A skidder's cab needs a door leaf for each side, 300 a year. It keeps out branches, dust and rain, and the driver must see the wheels through it.

Use x rearward from the front axle and z from the ground. The doorway's corners are (1,090, 1,570), (1,750, 1,570), (1,750, 2,875) and (848, 2,875). The leaf closes on a foam strip round the doorway, which is 4 thick when squeezed and reaches 18 out from the opening.

Hinge lugs are welded on near the rear edge, at z 2,010 and 2,750; their axis is at x 1,810. The latch has a 30 mm neck and two M6 screws, 76 apart, one above the other. Its tongue reaches 72 forward and must hook behind the doorway's front edge, at about z 1,760. A 12 mm polycarbonate pane lies outside on foam, held by M6 bolts through a steel frame.

I choose a single flat leaf of S235, 6 thick, cut by laser. It takes M6 threads for pane and latch directly, and weighs about 26 kg. Flat and without countersinks, it turns over to serve the other side.

The outline follows the doorway with 25 of overlap all round, which covers the foam strip and leaves 7 beyond it. The corners are rounded.

The window fills the upper part of the leaf: 560 wide at the sill and 765 at the top, 870 high. Its front edge leans a little more than the doorway's. Eight threads run round it, at the corners and in the middle of each side, since every side is long enough for the pane to lift between corners.

The latch's hole is at x 1,115, z 1,760, about 60 behind the doorway's edge. The 72 tongue therefore hooks 12 behind the wall. The hole sits in the solid panel below the window, which also takes knocks from boots and branches.

The part in build123d (millimetres):

```python
"""Door."""

from math import atan2, copysign, cos, hypot, radians, sin, tan
from build123d import *

def polar(r, angle, about=(0, 0)):
    return (about[0] + r * cos(radians(angle)), about[1] + r * sin(radians(angle)))


def circle_of(d, count, start=0, about=(0, 0)):
    """Points evenly spaced on a pitch circle."""
    return [polar(d / 2, start + 360 * k / count, about) for k in range(count)]


XZ = Plane.XZ
CUT = Mode.SUBTRACT
SKIN = 6
DOORWAY = [(1090, 1570), (1750, 1570), (1750, 2875), (848, 2875)]
DOOR_LAP = 25
DOOR_WINDOW = [(1135, 1965), (1695, 1965), (1695, 2835), (930, 2835)]
PANE_LAP = 40
PANE_R = 20
LATCH_AT = (1115, 1760)


def turns(points, closed):
    """For each corner: its place, the ways in and out, and the angle that it turns to the left."""
    spots = [Vector(*p[:2]) for p in points]
    for k, spot in enumerate(spots):
        into, out = spot - spots[k - 1], spots[(k + 1) % len(spots)] - spot
        if not closed:
            into, out = (out if k == 0 else into), (into if k == len(spots) - 1 else out)
        into, out = into.normalized(), out.normalized()
        yield spot, into, out, atan2(into.cross(out).Z, into.dot(out))


def beside(points, by, closed=False):
    """The same line, moved to its left."""
    moved = []
    for p, (spot, into, out, angle) in zip(points, turns(points, closed)):
        q = spot + Vector(0, 0, 1).cross(into + out).normalized() * (by / cos(angle / 2))
        moved.append((q.X, q.Y, *[r - by * copysign(1, angle) for r in p[2:]]))
    return moved


def grown(points, by):
    return beside(points, -by * copysign(1, sum(t[3] for t in turns(points, True))), True)


def outline(points, r=0, mode=Mode.ADD, bevel=False):
    """Sketches a polygon. A point's third number rounds that corner, and r rounds the others."""
    ends, edges = [], []
    for p, (spot, into, out, angle) in zip(points, turns(points, True)):
        size = p[2] if len(p) > 2 else r
        back = size if bevel else size * tan(abs(angle) / 2)
        ends.append((spot - into * back, spot + out * back))
        if back and bevel:
            edges.append(Edge.make_line(*ends[-1]))
        elif back:
            edges.append(Edge.make_tangent_arc(ends[-1][0], into, ends[-1][1]))
    edges += [Edge.make_line(a[1], b[0]) for a, b in zip(ends, ends[1:] + ends[:1]) if (b[0] - a[1]).length > 1e-5]
    add(Face(Wire(edges)), mode=mode)


def discs(d, points=((0, 0),), mode=Mode.ADD):
    with Locations(*points):
        Circle(d / 2, mode=mode)


def holes(d, points=((0, 0),)):
    discs(d, points, CUT)


def tapped(thread, points):
    holes(thread, points)


def pane_bolts(opening):
    """One at each corner, and one in the middle of each long side."""
    corners = grown(opening, PANE_LAP / 2)
    sides = zip(corners, corners[1:] + corners[:1])
    return corners + [((a[0] + b[0]) / 2, (a[1] + b[1]) / 2) for a, b in sides if hypot(a[0] - b[0], a[1] - b[1]) > 550]


def glazed(opening, mode=CUT):
    """Sketches a window and the threads round it."""
    outline(opening, PANE_R, mode)
    discs(6, pane_bolts(opening), mode)


with BuildPart() as part:
    with BuildSketch(XZ):
        outline(grown(DOORWAY, DOOR_LAP), 30)
        glazed(DOOR_WINDOW)
        holes(30.5, [LATCH_AT])
        tapped(6, circle_of(76, 2, 90, LATCH_AT))
    extrude(amount=SKIN / 2, both=True)

result = part.part
```
